- Carries four thrusters on one flank of an underwater vehicle and ties its deck to its cross frames.
- Datum: x aft from the hull's front end, y up from the ground.
- Frames: edges at x 46, 277 and 394, each with an M5 thread at y 253; they widen below y 243.
- Deck: underside at y 382, M5 screws from above at x 122, 243 and 380, each pulling up to 160 N.
- Level thrusters: M4 screws at y 291 and 331; from outboard at x 86 and 405, from inboard at x 24 and 441. A pair takes 97 N.
- Upright thrusters: M4 screws from outboard at (135, 344), (245, 344), (266, 341) and (376, 341).
- The four thrusters' 5.5 mm cables pass at (56, 311), (409, 311), (190, 355) and (321, 330).
- A 42 mm lamp lies at y 360 as far as x 64, its cable to x 90.
- A clip for a 5 mm cable sits outboard, held by a 4.2 mm tapping screw at (113.5, 305).
- Sea water; weight in water matters. 60 a year.

The plate has many holes, small forces and a need to weigh little in water. HDPE is slightly lighter than water and does not corrode. It is routed from 12 mm sheet, and the edge holes follow in a jig.

Three tabs, 30 mm wide, rise to the deck. Each takes an M5 screw in its edge, with 3.25 mm of plastic on either side, and a 10 mm cross dowel as its nut. At 160 N the dowel bears on about 65 mm², or 2.5 MPa, so these screws need no thread in the soft plastic.

The thrusters' screws from outboard enter flanged M4 inserts in 6 mm holes. The inserts' flanges lie inboard, so the screws draw them against the plate. Screws from inboard pass through 4.5 mm holes.

The front top edge drops to 338 mm, 1 mm under the lamp. Three windows, 50 mm high, let water through. Each level thruster's cable has a 16 mm hole and each upright one's a slot.

The part in build123d (millimetres):

```python
"""Side plate. Carries four thrusters: x runs aft and y up.

The thrusters' places are in the vehicle's axes, x outboard, y aft and z up: its y and z are the plate's x and y.
"""

import math
from build123d import *

CLEAR = {2: 2.4, 2.5: 2.9, 3: 3.4, 4: 4.5, 5: 5.5, 6: 6.6}
PLATE = 12  # HDPE sheet of the frame
CORNER = 3.5  # inside corners of routed plates
DOWEL_D = 10  # cross dowels that take the frame's M5 screws
PLATE_NUT_D = 6
HULL_Z = 311
DUCT_D = 97
FOOT_Z = 32
ARM_HOLE_Z = 21
VECTOR_ANGLE = 35
FRONT_INLET, REAR_INLET = (134, -11, HULL_Z), (157, 436, HULL_Z)
HEAVE_INLETS = [(165, 190, 376), (141, 321, 309)]  # the first pair, just ahead of the centre of mass, lifts; the second blows upward and holds the tail down
WEDGE_SCREW_Z = 20
WEDGE_SCREW_Y = {"front": 86, "rear": 405}
TOE_SCREW_Y = {"front": 24, "rear": 441}
PYLON_SCREW_Y = 55
FRAME_Y = (46, 161, 277, 394)  # front frame, cross tie, two rear frames
FRAME_TOP = 364
WING_Z = 243
SIDE_SCREW_Z = 253
SIDE_Y, TAB_Y, TAB_W, TAB_DOWEL_Z = (4, 452), (122, 243, 380), 30, 362
DECK_Z = 382
CLIP_AT = (103, 305)
CLIP_REACH = 10.5
UPPER_LAMP = (83, -6, 360)
Y = Vector(0, 1, 0)
Z = Vector(0, 0, 1)
UP = (Align.CENTER, Align.CENTER, Align.MIN)
SIDES = (1, -1)


def outline(points, plane=Plane.XY):
    """A closed sketch through (u, v) or (u, v, corner radius)."""
    with BuildSketch(plane) as sketch:
        with BuildLine():
            Polyline(*[p[:2] for p in points], close=True)
        make_face()
        for u, v, radius in (p for p in points if len(p) == 3):
            fillet(sketch.vertices().sort_by_distance((u, v, 0))[0], radius)
    return sketch.sketch


def rounded_box(u0, v0, u1, v1, *radius):
    return [(u0, v0, *radius), (u1, v0, *radius), (u1, v1, *radius), (u0, v1, *radius)]


def at(point, way=Z, across=None):
    """The place whose z axis points along way."""
    return Location(Plane(origin=point, z_dir=way, x_dir=across) if across else Plane(origin=point, z_dir=way))


def prism(points, start, end, plane=Plane.XY, mode=Mode.ADD):
    extrude(outline(points, plane.offset(start)), end - start, dir=plane.z_dir, mode=mode)


def bosses(starts, way, d, length, mode=Mode.ADD):
    with Locations(*[at(p, way) for p in starts]):
        Cylinder(d / 2, length, align=UP, mode=mode)


def holes(mouths, way, d, depth):
    bosses(mouths, way, d, depth, Mode.SUBTRACT)


def thruster_place(inlet, flow, foot, side=1):
    flip = lambda v: Vector(side * v[0], v[1], v[2])
    return at(flip(inlet), flip(flow), flip(foot))


SIN, COS = math.sin(math.radians(VECTOR_ANGLE)), math.cos(math.radians(VECTOR_ANGLE))
THRUSTERS = {"front": (FRONT_INLET, (SIN, COS, 0), (-COS, SIN, 0)), "rear": (REAR_INLET, (-SIN, COS, 0), (-COS, -SIN, 0)),
             "middle heave": (HEAVE_INLETS[0], (0, 0, -1), (-1, 0, 0)), "aft heave": (HEAVE_INLETS[1], (0, 0, 1), (-1, 0, 0))}


def point(place, x, y, z):
    return (place * Pos(x, y, z)).position


def toe_screws(station):
    """The (y, z) of the two screws that go from inboard into the toe of a level thruster's bracket."""
    return [(TOE_SCREW_Y[station], HULL_Z + side * WEDGE_SCREW_Z) for side in SIDES if station in TOE_SCREW_Y]


def mount_screws(station):
    """The (y, z) of the two screws that go through a mount's ears into the side plate."""
    if station in WEDGE_SCREW_Y:
        return [(WEDGE_SCREW_Y[station], HULL_Z + side * WEDGE_SCREW_Z) for side in SIDES]
    middle = point(thruster_place(*THRUSTERS[station]), DUCT_D / 2, 0, FOOT_Z)
    return [(middle.Y + side * PYLON_SCREW_Y, round(middle.Z)) for side in SIDES]


y0, y1 = SIDE_Y
tabs = [p for y in reversed(TAB_Y) for p in ((y + TAB_W / 2, FRAME_TOP, CORNER), (y + TAB_W / 2, DECK_Z, 1), (y - TAB_W / 2, DECK_Z, 1), (y - TAB_W / 2, FRAME_TOP, CORNER))]
low = UPPER_LAMP[2] - 22
with BuildPart() as plate:
    prism([(y0, WING_Z + CORNER, 4), (y1, WING_Z + CORNER, 20), (y1, FRAME_TOP, 20), *tabs[:-1], (TAB_Y[0] - TAB_W / 2, low, 6), (y0, low, 4)], 0, PLATE)
    for start, end in ((122, 164), (196, 244), (292, 338)):  # water ways
        prism(rounded_box(start, 272, end, 322, 10), 0, PLATE, mode=Mode.SUBTRACT)
    holes([(y, SIDE_SCREW_Z, 0) for y in (FRAME_Y[0], *FRAME_Y[2:])], Z, CLEAR[5], PLATE)
    holes([(y, TAB_DOWEL_Z, 0) for y in TAB_Y], Z, DOWEL_D, PLATE)
    holes([(y, DECK_Z, PLATE / 2) for y in TAB_Y], -Y, CLEAR[5], DECK_Z - TAB_DOWEL_Z + 11)
    holes([(*p, 0) for station in THRUSTERS for p in mount_screws(station)], Z, PLATE_NUT_D, PLATE)
    holes([(*p, 0) for station in THRUSTERS for p in toe_screws(station)], Z, CLEAR[4], PLATE)
    holes([(CLIP_AT[0] + CLIP_REACH, CLIP_AT[1], 0)], Z, 3.4, PLATE)  # the cable clip's screw
    holes([(56, HULL_Z, 0), (409, HULL_Z, 0)], Z, 16, PLATE)  # cables of the level thrusters
    for station in ("middle heave", "aft heave"):  # cables of the heave thrusters
        _, y, z = point(thruster_place(*THRUSTERS[station]), 0, 0, ARM_HOLE_Z)
        prism(rounded_box(y - CORNER - 0.1, z - 14, y + CORNER + 0.1, z + 4, CORNER), 0, PLATE, mode=Mode.SUBTRACT)

result = plate.part
```
